We need the removable back of a switchboard section. Fitters take it off in the passage behind, with the board dead, to retorque bar joints. Weight matters, both to them and to the hoist.

It lies on the frame's rear face, which is 2,198 mm high, between two side sheets whose inner faces are 2 and 998 mm from the section's left. The side sheets stand 2 mm further back than the frame. The corner posts take ST6.3 screws at 14 and 986 mm from the left, at heights of 120, 740, 1,360 and 1,980 mm. A middle post stands at 586 to 611 mm, between the unit side and the cable side. The main bars' room begins at 1,950 mm and has its own vents.

The whole board loses about 1,200 W in a room of up to 40 °C and cools by natural draught through its covers. Protection is IP30: a 2.5 mm probe must not enter. 400 a year.

Cooling air has to pass and a 2.5 mm probe must not, so the vents are slots 2.4 mm wide and 80 mm long. There are 144 of them, which gives 144 × 80 × 2.4 = 27,600 mm². They form four fields: two low ones, centred at 250 mm, where cool air enters, and two high ones at 1,860 mm, just under the main bars' room, where warm air leaves. Each pair has one field on either side of the middle post, so both the unit side and the cable side are aired.

The cover is a flat sheet of DC01 steel, 993 × 2,198 mm, laser-cut and powder-coated. It needs no folded edges, as the side sheets stand past its own. At 1.5 mm thick it weighs about 25 kg; 2 mm would make it 34 kg for the fitter who lifts it off.

A cover as wide as the 996 mm between the side sheets would jam with paint and tolerances. This one is 3 mm narrower and lies from 3.5 to 996.5 mm from the section's left, which leaves 1.5 mm on each side.

Eight 7 mm holes clear the ST6.3 screws into the corner posts.

CAD program (CadQuery, mm):

```python
"""Rear cover."""

import cadquery as cq

WIDTH = 1000
HEIGHT = 2200
SHEET, THIN = 2, 1.5
FIT_GAP = 1.5  # to the side sheet at each edge, for paint and tolerances
POST_LEG = 25
FRAME_H = HEIGHT - SHEET
LEFT_WEB = SHEET + POST_LEG
RIGHT_WEB = WIDTH - LEFT_WEB
LEG_HOLE = 13
LEG_XS = (LEFT_WEB - LEG_HOLE, RIGHT_WEB + LEG_HOLE)
COVER_ZS = (120, 740, 1360, 1980)
VENT_L, VENT_W, VENT_PITCH = 80, 2.4, (100, 8)
VENT_XS = (300, 790)
REAR_VENT_ZS = (250, 1860)
CLEAR_6_3 = 7


def vents(body, centres, columns, rows):
    """Fields of slots that keep a 2.5 probe out."""
    field = (
        cq.Workplane("XY")
        .rarray(*VENT_PITCH, columns, rows)
        .rect(VENT_L, VENT_W)
        .extrude(SHEET, both=True)
    )
    for x, z in centres:
        body = body.cut(field.translate((x, z, 0)))
    return body


REAR_SCREWS = [(x, z) for x in LEG_XS for z in COVER_ZS]

cover = (
    cq.Workplane("XY")
    .box(WIDTH - 2 * (SHEET + FIT_GAP), FRAME_H, THIN, centered=False)
    .translate((SHEET + FIT_GAP, 0, -THIN))
)
screw_holes = (
    cq.Workplane("XY")
    .pushPoints(REAR_SCREWS)
    .circle(CLEAR_6_3 / 2)
    .extrude(SHEET, both=True)
)
cover = cover.cut(screw_holes)

result = vents(cover, [(x, z) for x in VENT_XS for z in REAR_VENT_ZS], 3, 12)
```
